Each brush roller of a pool cleaner is a plastic tube, 55 mm outside with a 3 mm wall, that ends 155 mm from the machine's middle. Design the piece that closes an end, takes the drive from the track and carries the roller's bearing.

From the same middle: the track lies at 158 to 185 mm, with inside cogs 3.2 mm high and 5 mm wide at 10.75 mm pitch, on a 3 mm band. A 15-tooth pulley drives it at 75 rpm, and the roller should turn at 62.5. The bearing, 15 x 28 x 7, starts at 176 mm on a fixed stub that comes from outside and reaches in to 174.2 mm. Two 2.9 mm screws, 3.4 mm in from the tube's end, go through its wall. Worst torque is 3.6 N m, with the drive jammed. The tube must flood and empty freely. 120,000 a year, in water and grit.

75 rpm at 15 teeth and 62.5 at the roller call for 18 teeth. On the stretched pitch that puts the band's underside on a 58.6 mm rim, with grooves 3.5 mm deep so the cogs' tips stay clear.

Acetal suits the teeth and the wet bearing seat, and moulding joins sprocket, plug and housing in one piece. A 48.4 mm spigot goes 16 mm into the tube's 49 mm bore. At 3.6 N m each of the two screws carries about 70 N at the tube's wall, so they thread into solid bosses on the spigot; side pins in the mould core their holes.

A 65 mm flange stops the tube on one side and guides the track on the other; the mould parts there. The bearing presses into a 27.92 mm bore against a shoulder, and six ribs tie that housing to the toothed rim. Six holes of 3.5 mm let water and air through to the tube.

CAD program (build123d, mm):

```python
"""Roller end."""

from functools import cache
from math import acos, cos, pi, radians, sin, tan
from build123d import *

LOW_DRAFT = 0.6  # on ribs, bores and deep cores
TRACK_X, TRACK_W, TRACK_T = 158, 27, 3  # inner edge, width, band
COG_PITCH = 10.75
COG_W = 5
COG_H = 3.2
ROLLER_TEETH, PULLEY_TEETH = 18, 15
ROLLER_R, PULLEY_R = (teeth * COG_PITCH / (2 * pi) - TRACK_T / 2 for teeth in (ROLLER_TEETH, PULLEY_TEETH))  # under the band
ROLLER_BEARING, ROLLER_BEARING_X = (15, 28, 7), 176
GRIP = 0.08
PILOT = {2.9: 2.4, 3.5: 2.9, 4.2: 3.4}  # cored holes for thread-forming screws


def across(x):
    """A sketch plane square to x: its axes are y and z."""
    return Plane.YZ.offset(x)


def facing(y):
    """A sketch plane square to y, looking to -y: its axes are x and z."""
    return Plane.XZ.offset(-y)


def rounded(corners):
    """A flat face through corners (u, v, radius)."""
    points, ends, edges = [Vector(u, v) for u, v, _ in corners], [], []
    for k, (point, (_, _, radius)) in enumerate(zip(points, corners)):
        back, on = (points[k - 1] - point).normalized(), (points[(k + 1) % len(points)] - point).normalized()
        half = acos(max(-1, back.dot(on))) / 2
        reach = radius / tan(half)
        ends.append((point + back * reach, point + (back + on).normalized() * radius * (1 / sin(half) - 1) if radius else None, point + on * reach))
    for (first, middle, last), after in zip(ends, ends[1:] + ends[:1]):
        if middle is not None:
            edges.append(Edge.make_three_point_arc(first, middle, last))
        edges.append(Edge.make_line(last, after[0]))
    face = Face(Wire(edges))
    return face if face.normal_at().Z > 0 else -face


def turned(points, axis=Axis.Z):
    """A solid of revolution: points are (radius, z) about z, or (radius, x) about x."""
    with BuildPart(mode=Mode.PRIVATE) as body:
        with BuildSketch(Plane.XZ if axis == Axis.Z else Plane.YX):
            Polygon(*points, align=None)
        revolve(axis=axis)
    return body.part


def lean(height, angle=LOW_DRAFT):
    """What a drafted wall gives way over its height."""
    return abs(height) * tan(radians(angle))


def posts(plane, places, d, height, mode=Mode.ADD, angle=LOW_DRAFT):
    """Round bosses or cored holes, d across on the plane and narrowing away from it; a negative angle widens them."""
    starts = [Plane(plane.from_local_coords((u, v, 0)), plane.x_dir, plane.z_dir * (1 if height > 0 else -1)) for u, v in places]
    add([Solid.make_cone(d / 2, d / 2 - lean(height, angle), abs(height), start) if angle else Solid.make_cylinder(d / 2, abs(height), start) for start in starts], mode=mode)


def tapered(plane, u0, u1, v0, v1, height, angle=LOW_DRAFT, radius=0):
    """A block that stands on the plane and narrows away from it; radius rounds its upright corners."""
    (u0, u1), (v0, v1), ends = sorted((u0, u1)), sorted((v0, v1)), []
    for e, h in ((0, 0), (lean(height, angle), height)):
        r = max(radius - e, 0.3) if radius else 0
        ends.append(plane.offset(h) * rounded([(u0 + e, v0 + e, r), (u1 - e, v0 + e, r), (u1 - e, v1 - e, r), (u0 + e, v1 - e, r)]).outer_wire())
    return Solid.make_loft(ends, ruled=True)


def ribs(plane, boxes, height, mode=Mode.ADD, angle=LOW_DRAFT, radius=0):
    """Drafted ribs, blocks or pockets (u0, u1, v0, v1) that stand on the plane."""
    add([tapered(plane, *box, height, angle, radius) for box in boxes], mode=mode)


def sided(boxes):
    """Boxes (u0, u1, v0, v1) and their mirror images in u."""
    return [(s * u0, s * u1, v0, v1) for u0, u1, v0, v1 in boxes for s in (1, -1)]


def between(*sections):
    """A ruled solid through flat faces."""
    return Solid.make_loft([face.outer_wire() for face in sections], ruled=True)


TRACK_OUT = TRACK_X + TRACK_W
TUBE_D, TUBE_WALL = 55, 3
SPIGOT_D = TUBE_D - 2 * TUBE_WALL - 0.6
END_FLANGE_D, END_X = 65, TRACK_X - 3  # a roller end's flange, and its inner face
END_SCREW_X = END_X - 3.4
FLOOD_R, FLOOD_D = 19, 3.5


def toothed(radius, teeth):
    """A rim with grooves for the cogs, the first toward +y; it narrows outward by its draft."""
    sections = []
    for x, less in ((TRACK_X - 0.3, 0), (TRACK_OUT - 0.5, lean(TRACK_W))):
        with BuildSketch(mode=Mode.PRIVATE) as rim:
            Circle(radius - less)
            with PolarLocations(0, teeth):
                root, half = radius - COG_H - 0.3 - less, COG_W / 2 + less
                Polygon((root, 0.6 - half), (radius + 1, -half - 0.7), (radius + 1, half + 0.7), (root, half - 0.6), align=None, mode=Mode.SUBTRACT)
        sections.append(across(x) * rim.face())
    return between(*sections)


def spokes(count, r0, r1, x0, x1, turn=0):
    """Drafted ribs between a hub and its rim, from the web at x0 to x1."""
    rib = tapered(across(x0), r0, r1, -1, 1, x1 - x0)
    add([rib.rotate(Axis.X, turn + k * 360 / count) for k in range(count)])


@cache
def make_roller_end():
    spigot, bore, seat = SPIGOT_D / 2, ROLLER_BEARING[1] / 2 - GRIP / 2, ROLLER_BEARING_X
    web, inside, last = TRACK_X - 0.3, ROLLER_R - COG_H - 2.6, seat + ROLLER_BEARING[2]
    with BuildPart() as end:
        add(toothed(ROLLER_R, ROLLER_TEETH))
        posts(across(web), [(0, 0)], 2 * inside - 0.5, TRACK_W, Mode.SUBTRACT, -LOW_DRAFT)
        add(turned([(spigot - 2.8, END_X), (spigot - 2.5, END_X - 16), (spigot - 0.9, END_X - 16), (spigot - 0.2, END_X - 15), (spigot, END_X), (END_FLANGE_D / 2 - 0.8, END_X), (END_FLANGE_D / 2, END_X + 0.9),
                    (END_FLANGE_D / 2, web - 0.9), (END_FLANGE_D / 2 - 0.8, web), (bore + 2.4, web), (bore + 2.1, last + 0.6), (bore + 0.5, last + 0.6), (bore, last), (bore, seat), (bore - 2, seat), (bore - 2, seat - 2), (bore - 0.6, seat - 3), (bore - 0.4, END_X)], Axis.X))
        spokes(6, bore + 1, inside + 0.6, web, last - 2, 10)
        posts(across(END_X), [(FLOOD_R * cos(radians(a)), FLOOD_R * sin(radians(a))) for a in range(40, 360, 60)], FLOOD_D, web - END_X, Mode.SUBTRACT, 0)  # let the air out of the tube
        ribs(across(END_X), sided([(spigot - 7.5, spigot - 1.5, -3, 3)]), -7.5, angle=2)  # screw bosses
        for side in (1, -1):
            posts(facing(side * (spigot + 1)), [(END_SCREW_X, 0)], PILOT[2.9], side * 8.4, Mode.SUBTRACT, 0)
    return end.part


result = make_roller_end()
```
